Each folding arm of a drone is locked by a sprung pin that slides in a barrel. The operator needs something to pull it by, often in wet gloves.

Requirements:
- The pin's stem comes out of the barrel's end face with an M3 thread, 5 mm long.
- That face is flat to 12 mm diameter, with a 3.2 mm hole for the stem.
- With the latch shut, the part rests on this face and so sets how far the pin reaches in. The spring holds it there with 3 N.
- Opening takes a straight pull of 5 mm, against up to 7 N.
- It must not corrode in moss-killing spray.
- Four on each aircraft, 160 a year.

The pull is only 7 N, so grip decides the shape, not strength. The knob is round and is turned, tapped and parted off from 6061-T6 bar, then anodised against the spray.

It is 12 mm in diameter and 11 mm long. Next to the barrel it narrows to 8 mm for 3 mm, then widens over a 2 mm cone. That leaves a 2 mm lip for the fingertips to pull behind, even when the knob rests on the barrel. A 1 mm chamfer takes the edge off the outer end.

The 8 mm foot covers the 3.2 mm hole and bears on the barrel's flat face, which stops the pin. The M3 thread is 6 mm deep, so the 5 mm stem doesn't reach its end before the knob is seated. The drilled hole goes 1.5 mm deeper for the tap.

The foot seats on the barrel and not on the pin, so nothing tightens the thread: only the spring loads it, and a twisting hand or the motors' vibration could turn the knob on the stem. It is therefore screwed on until 5 mm of the stem is in it, and held there by a drop of medium-strength thread locker on the stem's end, kept out of the barrel.

The part in CadQuery (millimetres):

```python
"""Latch knob."""

from math import radians, tan
import cadquery as cq

PITCH = {3: 0.5, 4: 0.7, 5: 0.8, 6: 1}
LATCH_STEM = 3
KNOB_D = 12
KNOB_L = 11
KNOB_THREAD = 6


def half_section(points):
    """The sketch of a turned piece from (radius, z) points."""
    return cq.Workplane("XZ").polyline(points).close()


def drilled(d, depth):
    """A blind hole that ends in the point of a 140 degree drill."""
    tip = depth + d / 2 * tan(radians(20))
    return half_section([(0, 0), (d / 2, 0), (d / 2, depth), (0, tip)]).revolve(
        360, (0, 0, 0), (0, 1, 0)
    )


def tapped(d, depth):
    """A blind thread, drilled three pitches deeper."""
    pitch = PITCH[d]
    thread = cq.Workplane("XY").circle(d / 2).extrude(depth)
    return thread.union(drilled(d - pitch, depth + 3 * pitch))


KNOB_OUTSIDE = [(4, 0), (4, 3), (KNOB_D / 2, 5), (KNOB_D / 2, KNOB_L - 1), (KNOB_D / 2 - 1, KNOB_L)]


def make_latch_knob():
    return (
        half_section([(0, 0), *KNOB_OUTSIDE, (0, KNOB_L)])
        .revolve(360, (0, 0, 0), (0, 1, 0))
        .cut(tapped(LATCH_STEM, KNOB_THREAD))
    )


result = make_latch_knob()
```
